Job: clamp the inner ring of a joint's crossed roller bearing against a shoulder on the turning output. Positions count rearward from the inner ring's rear face.

- Inner ring: 30 mm bore. Whatever touches it may be at most 32.5 mm across; the seal next to it lies level with its face and must not be rubbed.
- Output shaft: male thread M30 × 0.5 from 0.2 to 1.75 mm.
- A fixed ring with a 37 mm bore surrounds the space.
- Planet gears and their thrust washers turn behind it, from 2.0 mm on.
- Tilting moment through the bearing: up to 37 N·m.
- Speed 117 rpm, indoors, beside gear grease.
- Tightened from the rear by hand tool to 12 N·m, with thread lock; 1,500 a year.

Two diameters solve the conflict between seal and strength. The front 0.3 mm is 32.5 mm across and touches only the inner ring. Behind that step the nut grows to 35 mm, which gives it a 2.5 mm wall and still leaves 1 mm to the fixed ring.

It is 1.8 mm thick and stays 0.2 mm clear of the washers. About 1.5 mm of thread engages, three turns. The tilt puts 4 × 37,000 / (π × 30²) = 52 N on each millimetre of circumference. Tightening to 12 N·m clamps with about 2.4 kN at a friction of 0.15, which is only 25 N per millimetre. The clamp therefore falls short: at full tilt the inner ring can lift off its shoulder on one side. The torque must rise to 25 N·m, which clamps with about 5.0 kN, or 53 N per millimetre. Even with all of the tilt's load on top, 105 N on half the engaged depth make about 140 MPa in shear, well within 7075 aluminium. The spanner then presses on each slot's flank with about 385 N, or 260 MPa, which the alloy also bears. Thread lock keeps the nut from working loose.

The nut is turned, with thread and clamping face in one chucking so that the bearing is pulled up square. Four slots, 2.5 mm wide and 0.6 mm deep, cross the rear face for a castle spanner.

CAD program (build123d, mm):

```python
"""Lock nut."""

import math
from collections import namedtuple
from build123d import *

Bearing = namedtuple("Bearing", "bore outside width")
EDGE = 0.15
MAIN_BEARING = Bearing(30, 41, 5)  # crossed rollers; it bears 37 N m of tilt at rest, and a link that asks more needs a second support
MAIN_SHOULDER = (32.5, 0.3)  # the most that the inner ring takes, and the step that clears the seals
LOCK_T = 1.8
LOCK_SLOT = (2.5, 0.6)  # width and depth of the four slots for a castle spanner
RETAINER_THREAD = 43
NUT_THREAD, NUT_D = MAIN_BEARING.bore, 35
NUT_OUTSIDE = [(MAIN_SHOULDER[0], 0), (MAIN_SHOULDER[0], MAIN_SHOULDER[1]), (NUT_D, MAIN_SHOULDER[1], EDGE), (NUT_D, LOCK_T)]
NUT_INSIDE = [(NUT_THREAD, 0, EDGE), (NUT_THREAD, LOCK_T)]


def chamfered(corners):
    """The closed run of (diameter, z) through these corners, with their chamfers cut."""
    run = []
    for before, corner, after in zip([corners[-1], *corners], corners, [*corners[1:], corners[0]]):
        size = corner[2] if len(corner) > 2 else 0
        for other in (before, after) if size else ():
            share = size / math.hypot((other[0] - corner[0]) / 2, other[1] - corner[1])
            run.append((corner[0] + (other[0] - corner[0]) * share, corner[1] + (other[1] - corner[1]) * share))
        if not size:
            run.append(corner[:2])
    return run


def section(outside, inside=None):
    """Half the section of a turned piece; outside and inside both run from front to rear."""
    inside = inside or [(0, outside[0][1]), (0, outside[-1][1])]
    with BuildSketch(Plane.XZ) as half:
        with BuildLine():
            Polyline([(d / 2, z) for d, z in chamfered(outside + inside[::-1])], close=True)
        make_face()
    return half.sketch


def spanner_slots():
    with BuildSketch() as slots, PolarLocations(RETAINER_THREAD / 2, 4):
        Rectangle(RETAINER_THREAD / 2, LOCK_SLOT[0])
    return slots.sketch


with BuildPart() as nut:
    revolve(section(NUT_OUTSIDE, NUT_INSIDE), Axis.Z)
    with BuildSketch(Plane.XY.offset(LOCK_T)):
        add(spanner_slots())
    extrude(amount=-LOCK_SLOT[1], mode=Mode.SUBTRACT)

result = nut.part
```
